- Four of these carry a robot's rack carrier on two yokes, which ball screws raise by 60 mm.
- Datum: the yoke's upper face. The carrier's underside is 131 mm above it and parallel.
- Each member offers a round seat 20.1 mm across and 4 deep, on one axis, with a clearance hole for an M8 screw from the far side. The screws enter the post by 12 to 13 mm.
- On the way the post passes a 24 mm hole in a fixed frame and must not touch it.
- Worst load per post, with the rack off centre and the robot braking: 7 kN push or 3.5 kN pull.
- Both members are aluminium.
- Needed: 4,000 a year. Dry, indoors.

The length follows from the gap and both seats: 131 + 4 + 4 = 139 mm. A plain bar 20 mm in diameter drops into the seats and leaves 2 mm all round in the frame's hole, so no step or flange is needed.

The push goes through the end faces. After a 1 mm chamfer and the screw's clearance hole, about 190 mm² bears on the aluminium, so 7 kN makes some 37 MPa, which it takes easily. The pull goes through the M8 screws. Their threads are 18 deep, more than the screws reach, so a screw clamps before it bottoms.

C45 bar is turned to length, faced, chamfered and tapped at both ends. The two ends are alike, so it can't be fitted upside down. Blackening is enough indoors and adds next to nothing to the diameter.

CAD program (CadQuery, mm):

```python
"""Push post. z = 0 is its lower end, 4 below the yoke's upper face; NUT_Z and POST_PAD_Z are heights above the ground with the lift down."""

import cadquery as cq

NUT_Z = 48
NUT_FLANGE_T = 10
YOKE_T = 25
PUSH_D = 20
PUSH_DEEP = 4
YOKE_Z = NUT_Z + NUT_FLANGE_T
POST_PAD_Z = 214
PITCH = {3: 0.5, 4: 0.7, 5: 0.8, 6: 1, 8: 1.25, 10: 1.5, 12: 1.75}


def tapped(body, face, d, depth):
    """A blind thread, with the tap drill three pitches deeper."""
    core = round(d - PITCH[d], 1)
    return (
        body.faces(face)
        .workplane(origin=(0, 0, 0))
        .cboreHole(core, d, depth, depth + 3 * PITCH[d])
    )


PUSH_Z = YOKE_Z + YOKE_T - PUSH_DEEP
PUSH_L = POST_PAD_Z + PUSH_DEEP - PUSH_Z
d = PUSH_D
length = PUSH_L
bottom = 8
top = 8

p = cq.Workplane("XY").circle(d / 2).extrude(length).edges("%CIRCLE").chamfer(1)
for thread, face in ((bottom, "<Z"), (top, ">Z")):
    p = tapped(p, face, thread, 2 * thread + 2)

result = p
```
